Two drives on a therapy machine each need a housing in two halves; yours is the back half. It keeps fingers and dripping water out, and carries no drive load. The front half will follow your outline and meets yours at z = 21.

Origin on the output axis, z from the back of the drive, x along the motor. Inside is a round gear case of 42.5 mm radius, 40.5 mm below z = 6, its back at z = 2.5, with M3 threads at (-33, 2) and (-24, -20). Its mounting pad comes out through your back to z = -3: a band round four 8 mm radii at (22, -20.4), (8.2, 20.4), (-22, 20.4) and (-8.2, -20.4). The motor is 28 mm across, on y = 28.75 and z = 21, and ends at x = 118. Round its axis the case has a nose of 14.3 mm radius, up to x = 33. From there to x = 39 stands the motor plate, with a round end of 17.4 mm radius about y = 25.5, z = 21. A socket with a hexagonal neck, 10 mm across flats, leaves the rim at -24°, centred on z = 21. One 2.9 mm screw joins the halves at (124, 25.5).

Stay within 50 mm radius and x = 145. The output may point up. 800 a year.

At 800 a year, a thin shell with a curved outside pays for a simple mould. I use ABS, 2.5 mm thick, and shape it so that a two-plate tool is enough.

The head has a radius of 46.5 mm at the seam, 1.5 mm clear of the gear case inside, and narrows towards the back with 1.5° of draft. A half-round barrel of 20.5 mm radius covers the motor and ends at x = 134. Inside, it clears the case's nose by 0.45 mm and the motor plate's round end by 0.6 mm. The seam lies on the motor's axis, so the barrel releases by itself. Half of the socket's hexagon is also open at the seam, and needs no slide.

An inner lip, 1.2 mm high, stands up behind the front half's edge. With the output upwards, drips run down outside it. The lip stops short beside the socket.

The back has an opening 0.4 mm larger all round than the pad, so the load passes it by. Two 3.4 mm holes take the case's screws. The joining screw sits in a deep well, with its floor 2.5 mm below the seam.

CAD program (build123d, mm):

```python
"""Back cover."""

import functools
import math
from build123d import *

WALL, DRAFT, LAP, LIP_H = 2.5, 1.5, 1.2, 1.2  # of all mouldings; their halves lap at the seam
PORT_D = 10
B_SPLAY = 22
HEAD_R, HEAD_H, HEAD_EDGE, BARREL_R, BARREL_Y, BARREL_L, SEAM_Z = 46.5, 50, 4, 20.5, 25.5, 134, 21
PORT_ANGLE = -24
BACK_SCREWS, BARREL_SCREW_X = [(-33, 2), (-24, -20)], 124
PAD_R = 8
PAD_PITCH = 44
UP = (0, 0, 1)


def sin(a):
    return math.sin(math.radians(a))


def cos(a):
    return math.cos(math.radians(a))


def tan(a):
    return math.tan(math.radians(a))


def polar(r, a, centre=(0, 0)):
    return centre[0] + r * cos(a), centre[1] + r * sin(a)


def mirrored(side):
    """The right side of an outline, and then its mirror image."""
    return [*side, *[(-p[0], *p[1:]) for p in reversed(side) if p[0]]]


def rounded_edges(corners, closed):
    """Lines through corners (x, y) or (x, y, radius)."""
    spots, runs = [Vector(*c[:2]) for c in corners], []
    for k, (corner, p) in enumerate(zip(corners, spots)):
        if len(corner) < 3 or corner[2] <= 0:
            runs.append((p, None, p))
            continue
        a, b = (spots[k - 1] - p).normalized(), (spots[(k + 1) % len(spots)] - p).normalized()
        half = a.get_angle(b) / 2
        reach, inward = corner[2] / tan(half), corner[2] / sin(half) - corner[2]
        runs.append((p + a * reach, p + (a + b).normalized() * inward, p + b * reach))
    edges = []
    for k, run in enumerate(runs):
        if run[1] is not None:
            edges.append(Edge.make_three_point_arc(*run))
        ahead = runs[(k + 1) % len(runs)][0]
        if (closed or k + 1 < len(runs)) and (ahead - run[2]).length > 1e-6:
            edges.append(Edge.make_line(run[2], ahead))
    return edges


def facing_up(edges, plane):
    face = Face(Wire(edges))
    return plane * (face if face.normal_at().Z > 0 else -face)


def outline(corners, plane=Plane.XY):
    return facing_up(rounded_edges(corners, True), plane)


def half_section(*corners):
    """(radius, z) corners of a piece that is round about Z."""
    return outline(corners, Plane.XZ)


def hull(circles, plane=Plane.XY):
    """A taut band round circles (x, y, radius), listed anticlockwise."""
    ways = [math.degrees(math.atan2(b[1] - a[1], b[0] - a[0]) - math.acos((a[2] - b[2]) / math.dist(a[:2], b[:2]))) for a, b in zip(circles, circles[1:] + circles[:1])]
    edges = []
    for k, c in enumerate(circles):
        start, sweep, ahead = ways[k - 1], (ways[k] - ways[k - 1]) % 360, circles[(k + 1) % len(circles)]
        edges += [Edge.make_three_point_arc(*(polar(c[2], start + sweep * f, c) for f in (0, 0.5, 1))), Edge.make_line(polar(c[2], ways[k], c), polar(ahead[2], ways[k], ahead))]
    return facing_up(edges, plane)


def disc(d, plane=Plane.XY, at=(0, 0)):
    return plane * Pos(*at) * Face(Wire.make_circle(d / 2))


def panel(size, at=(0, 0), r=0, plane=Plane.XY):
    return outline([(at[0] + i * size[0] / 2, at[1] + j * size[1] / 2, r) for i, j in ((1, -1), (1, 1), (-1, 1), (-1, -1))], plane)


def polygon(across_flats, sides, plane=Plane.XY, turn=0):
    return outline([polar(across_flats / 2 / cos(180 / sides), turn + (k + 0.5) * 360 / sides) for k in range(sides)], plane)


def level(z):
    return Plane.XY.offset(z)


PAD_SCREW, PAD_DOWEL = polar(PAD_PITCH / 2, 270 - B_SPLAY), polar(PAD_PITCH / 2, 90 - B_SPLAY)
PAD_BOLTS = [(s * PAD_PITCH / 2, s * PAD_SCREW[1]) for s in (1, -1)]  # the pad's other two corners


def pad_outline(more, z):
    return hull([(*p, PAD_R + more) for p in (PAD_SCREW, PAD_BOLTS[0], PAD_DOWEL, PAD_BOLTS[1])], level(z))


BARREL_AXIS = Plane((0, BARREL_Y, SEAM_Z), (0, 1, 0), (1, 0, 0))
PORT = Plane((*polar(HEAD_R, PORT_ANGLE), SEAM_Z), UP, (*polar(1, PORT_ANGLE), 0))


def barrel_corners(inset):
    r = BARREL_R - inset
    return [(0, 0), (r, 0), (r, BARREL_L - 2.4 - inset, HEAD_EDGE - inset), (0, BARREL_L - inset)]


@functools.cache
def drive_body(inset):
    r, edge = HEAD_R - inset, HEAD_EDGE - inset
    with BuildPart() as body:
        revolve(half_section((0, inset), (r - SEAM_Z * tan(DRAFT), inset, edge), (r, SEAM_Z), (r - (HEAD_H - SEAM_Z) * tan(DRAFT), HEAD_H - inset, edge), (0, HEAD_H - inset)), Axis.Z)
        revolve(BARREL_AXIS.location * half_section(*barrel_corners(inset)), Axis(BARREL_AXIS.origin, BARREL_AXIS.z_dir))
    return body.part


def drive_seam(inset):
    """Outline of the covers where they meet."""
    barrel = outline([(c[1], BARREL_Y + c[0], *c[2:]) for c in mirrored(barrel_corners(inset)[1:])], level(SEAM_Z))
    return (barrel + disc(2 * (HEAD_R - inset), level(SEAM_Z))).face()


def screw_well(at, top, more=0):
    """Room for a screw's head, up from z = 0."""
    return Pos(*at, -1) * Solid.make_cone(3.1 + more + (top + 1) * tan(1), 3.1 + more, top + 1)


def cover_half(side):
    keep = Keep.TOP if side > 0 else Keep.BOTTOM
    with BuildPart() as half:
        add(drive_body(0))
        add(drive_body(WALL), mode=Mode.SUBTRACT)
        split(bisect_by=level(SEAM_Z), keep=keep)
    return half.part


def drive_port():
    """Takes the socket's hexagon neck, and keeps it from turning."""
    return polygon(PORT_D + 0.1, 6, PORT)


BARREL_SCREW = (BARREL_SCREW_X, BARREL_Y)

with BuildPart() as cover:
    add(cover_half(-1))
    extrude(drive_seam(LAP + 0.1) - drive_seam(WALL) - panel((PORT_D + 10, 20), plane=Plane(PORT.origin, PORT.y_dir, UP)), LIP_H, dir=UP)  # lip against drips
    add(screw_well(BARREL_SCREW, SEAM_Z, 1.6) & drive_body(WALL / 2))
    add(screw_well(BARREL_SCREW, SEAM_Z - WALL), mode=Mode.SUBTRACT)
    extrude(pad_outline(0.4, -1), WALL + 1.2, mode=Mode.SUBTRACT)
    extrude(drive_port(), 6, both=True, mode=Mode.SUBTRACT)
    with Locations(BARREL_SCREW, *BACK_SCREWS):
        Hole(3.4 / 2)

result = cover.part
```
